Cover the gap between the couch's moving arm and the right side of its shoulder: the upper half only, from the top round to the front.

Measure from the lift axis and from the arm's middle plane. The arm's own cover turns with the arm and ends 183 out. It is open at that end, with an inside radius of 218, and nothing may touch it. The shoulder's edge band offers a flat face 271 out, between radii 197 and 212, to bond to. The outside should blend from radius 212 there to about 223 beside the arm. On top, a lid begins 44 behind the axis, and the surface there falls 3.6° to the rear.

The casting has a flat 175 above the axis with an M5 thread 138 out. Beyond it, from 195 to 248 out, stands the lift drive's fixed gear case, whose top is round the lift axis with a radius of 175. The part helps to carry the side covers. Four a year.

The hard part is the fixing: the thread is 138 out, underneath the moving cover, while the hood itself begins outside it. The foot therefore passes through the cover's opening. Between the casting's flat at 175 and the opening at 218 there are 43 mm. The foot is 18 thick and leaves 25 clear, room enough for the screw's head.

Below, the foot runs out to 207, over the gear case, whose top is at 175 from 195 out, level with the casting's flat. A straight underside would have no gap there, and a case that sits slightly high would lift the foot off the casting. The underside is therefore cut back by 1 mm from 190 out to the foot's end.

Past the arm's cover the foot rises to the hood, and a 24 mm wide rib under the skin ties it to the outer rim. Without that rib the load would go through the skin alone.

The hood is a 3 mm shell from 187 to 271 out, so 4 mm stays free beside the moving cover. Its outer edge turns down into a flange that bonds to the band's face. The top runs back 43 mm along the slope, just short of the lid.

A doubly curved shell with foot and rib, four times a year, suits sintered PA12, painted.

The part in build123d (millimetres):

```python
"""Hood right."""

import functools
import math
from types import SimpleNamespace as Sizes
from build123d import *

CLEARANCE = {3: 3.4, 4: 4.5, 5: 5.5, 6: 6.6, 8: 9, 10: 11, 12: 13.5, 16: 17.5}
COUNTERBORE = {3: 6.5, 4: 8.5, 5: 10.5, 6: 11.5, 8: 15, 10: 18, 12: 20}
SHOULDER_HALF = 321
BAND_OUTER = 212
BAND_ROUND = 51
TOP_SLOPE = 3.6
BAND_EDGE, PRINT_WALL, SEAM = SHOULDER_HALF + 1 - BAND_ROUND, 3, 0.4
LID_CROWN = 21
LID_FRONT = -44
LEDGE = 197
HOOD_INNER = 187
YOKE = Sizes(base_r=215, base_top=382, inner=125, outer=160, cheek_r=175, foot=140)
SLOPE = Rot(0, -TOP_SLOPE, 0)
ACROSS = Plane((0, 0, 0), x_dir=(1, 0, 0), z_dir=(0, 1, 0))
CUT = Mode.SUBTRACT
RISING, SINKING = (Align.CENTER, Align.CENTER, Align.MIN), (Align.CENTER, Align.CENTER, Align.MAX)
HERE = Location()


def disc(diameter, z0, z1, mode=Mode.ADD, on=HERE):
    with Locations(on * Pos(0, 0, z0)):
        Cylinder(diameter / 2, z1 - z0, align=RISING, mode=mode)


def block(x0, x1, y0, y1, z0, z1, mode=Mode.ADD, on=HERE):
    with Locations(on * Pos(x0, y0, z0)):
        Box(x1 - x0, y1 - y0, z1 - z0, align=Align.MIN, mode=mode)


def drilled(spots, diameter, depth, below=0):
    with Locations(*[s * Pos(0, 0, -below) for s in spots]):
        Cylinder(diameter / 2, depth, align=SINKING, mode=CUT)


def cleared(spots, size, grip, sunk=0, washer=None):
    """Clearance holes under the heads, and counterbores for them or their washers."""
    drilled(spots, CLEARANCE[size], grip)
    if sunk:
        drilled(spots, washer.outer + 1 if washer else COUNTERBORE[size], sunk, -sunk)


HOOD_FOOT = (0, 138, YOKE.cheek_r + 18)
LID_ARCH = (BAND_EDGE ** 2 + LID_CROWN ** 2) / (2 * LID_CROWN)
SUPPORT = Location(ACROSS)


def crown(y0, y1, wall=0, floor=0, lower=0, turn=HERE):
    """What lies under the shoulder's crowned top between y0 and y1, across the arm."""
    top = [(y, BAND_OUTER + LID_CROWN - lower - LID_ARCH + math.sqrt((LID_ARCH - wall) ** 2 - y ** 2)) for y in (y0, (y0 + y1) / 2, y1)]
    with BuildSketch(Plane(turn * Location(Plane.YZ))) as outline:
        with BuildLine():
            ThreePointArc(*top)
            Polyline(top[2], (y1, floor), (y0, floor), top[0])
        make_face()
    return outline.sketch


@functools.cache
def hood():
    """The fixed white nose between the band and the arm's hub cover."""
    x, y, z = HOOD_FOOT
    with BuildPart() as shell:
        for wall, mode in ((0, Mode.ADD), (PRINT_WALL, CUT)):
            y0, y1 = HOOD_INNER - wall, BAND_EDGE - wall
            with BuildPart(mode=mode):
                extrude(crown(y0, y1, wall, turn=SLOPE), -LID_FRONT - 1 + wall, dir=-Plane(SLOPE).x_dir)
                revolve(crown(y0, y1, wall, turn=SLOPE), Axis.Y, 180 + TOP_SLOPE)
                block(-60 - wall, 0, y0, y1, -BAND_OUTER + wall, 0)
                split(bisect_by=Plane.XY.offset(-BAND_OUTER + wall))
        disc(2 * LEDGE + 1, HOOD_INNER, BAND_EDGE, CUT, SUPPORT)
        block(-200, 0, HOOD_INNER, BAND_EDGE, -LEDGE - 0.5, LEDGE - 20, CUT)
        block(-100, 0, HOOD_INNER, BAND_EDGE, 0, LEDGE + 0.5, CUT, SLOPE)
        block(x - 12, x + 12, y - 9, HOOD_INNER + 20, YOKE.cheek_r, z)  # foot on the yoke
        block(x - 12, x + 12, HOOD_INNER + 3, HOOD_INNER + 20, YOKE.cheek_r, YOKE.cheek_r + 1, CUT)  # clear of the lift drive's gear case
        block(x - 12, x + 12, HOOD_INNER, HOOD_INNER + 20, z, BAND_OUTER)
        extrude(Pos(x, 0, 0) * crown(HOOD_INNER, BAND_EDGE - PRINT_WALL / 2, PRINT_WALL / 2, LEDGE + 1), 12, both=True)  # a rib under the skin joins the foot to the rim
        cleared([Pos(x, y, z)], 5, z - YOKE.cheek_r)
    return shell.part


def hood_half(way):
    with BuildPart() as half:  # printed in two lengths
        add(hood())
        split(bisect_by=Plane((0, 0, way * SEAM / 4), z_dir=(0, 0, way)))
    return half.part


piece = hood_half(1)
plane = Plane.XZ

with BuildPart() as other:
    add(mirror(piece, plane, mode=Mode.PRIVATE))

result = other.part
```
